Each pole of a 480 V switch breaks its arc in a stack of five steel plates. Two upright side pieces, 22 mm apart, carry the stack. Design the side piece; x counts from the middle of the stack, height from the moulded deck.

- Plates: 1.5 mm thick, undersides at 37, 45, 53, 61 and 69 mm. Each has a square-cornered tongue 10 mm wide at x = 0, which passes through the side piece and is spread outside it.
- Deck: sockets 10.5 x 2 mm and 2.2 mm deep, at x = -19 and 35.
- Above: an insulating shield, 1.5 mm thick, underside at 80 mm, with slots over the sockets.
- A screw head 6.2 mm high lies in the way near x = -1.
- Cell walls stand at x = -31 and 42.5.
- It must insulate, stand repeated short arcs and not track along its edges.
- Indoors, dry; 9,000 a year.

Arc heat and 480 V call for a board that resists tracking, so the cheek is 1.5 mm GPO-3. It is routed, as a laser would char the edges, and charred edges track.

Two legs, 10 mm wide, locate it without screws. They stand 2.2 mm deep in the deck and reach 1.5 mm up into the shield, flush with its top. The shield then holds the cheek down.

Between the legs the lower edge is 8 mm above the deck, which clears the screw head by 1.8 mm. From there the board runs unbroken to the shield but for the plate slots.

A router leaves round slot ends. The five slots are therefore 11.2 x 1.7 mm: long enough for the square corners of a 10 x 1.5 mm tongue to pass. At 8 mm pitch, 6.3 mm of board remains between them.

The piece is flat and has no hand, so one shape serves both sides of every stack.

The part in FreeCAD (millimetres):

```python
"""Chute cheek. Flat: x counts from the chute's middle, y up from the deck."""

import FreeCAD as App
import Part
from FreeCAD import Vector

SHEET = 1.5
BOARD = 1.5
BARRIER_H = 80
TONGUE = 10
CHUTE_HS = [37 + 8 * i for i in range(5)]
CHEEK_LEGS = (-19, 35)
POCKET = 2.2


def span(x0, x1, y0, y1):
    """A rectangle of board, by its edges."""
    return Part.makeBox(x1 - x0, y1 - y0, BOARD, Vector(x0, y0, -BOARD / 2))


def slot(y, length, width):
    """A round-ended slot through the board, centred on x = 0."""
    r = width / 2
    x = length / 2 - r
    z = -BOARD / 2
    outline = Part.Wire([
        Part.LineSegment(Vector(-x, y - r, z), Vector(x, y - r, z)).toShape(),
        Part.Arc(Vector(x, y - r, z), Vector(x + r, y, z), Vector(x, y + r, z)).toShape(),
        Part.LineSegment(Vector(x, y + r, z), Vector(-x, y + r, z)).toShape(),
        Part.Arc(Vector(-x, y + r, z), Vector(-x - r, y, z), Vector(-x, y - r, z)).toShape(),
    ])
    return Part.Face(outline).extrude(Vector(0, 0, BOARD))


left, right = CHEEK_LEGS
cheek = span(left, right, 8, BARRIER_H)
for x in CHEEK_LEGS:  # legs stand in the deck, and their tops in the shield
    cheek = cheek.fuse(span(x - TONGUE / 2, x + TONGUE / 2, -POCKET, BARRIER_H + BOARD))
cheek = cheek.removeSplitter()
for h in CHUTE_HS:
    cheek = cheek.cut(slot(h + SHEET / 2, TONGUE + 1.2, SHEET + 0.2))

result = cheek
Part.show(result)
```
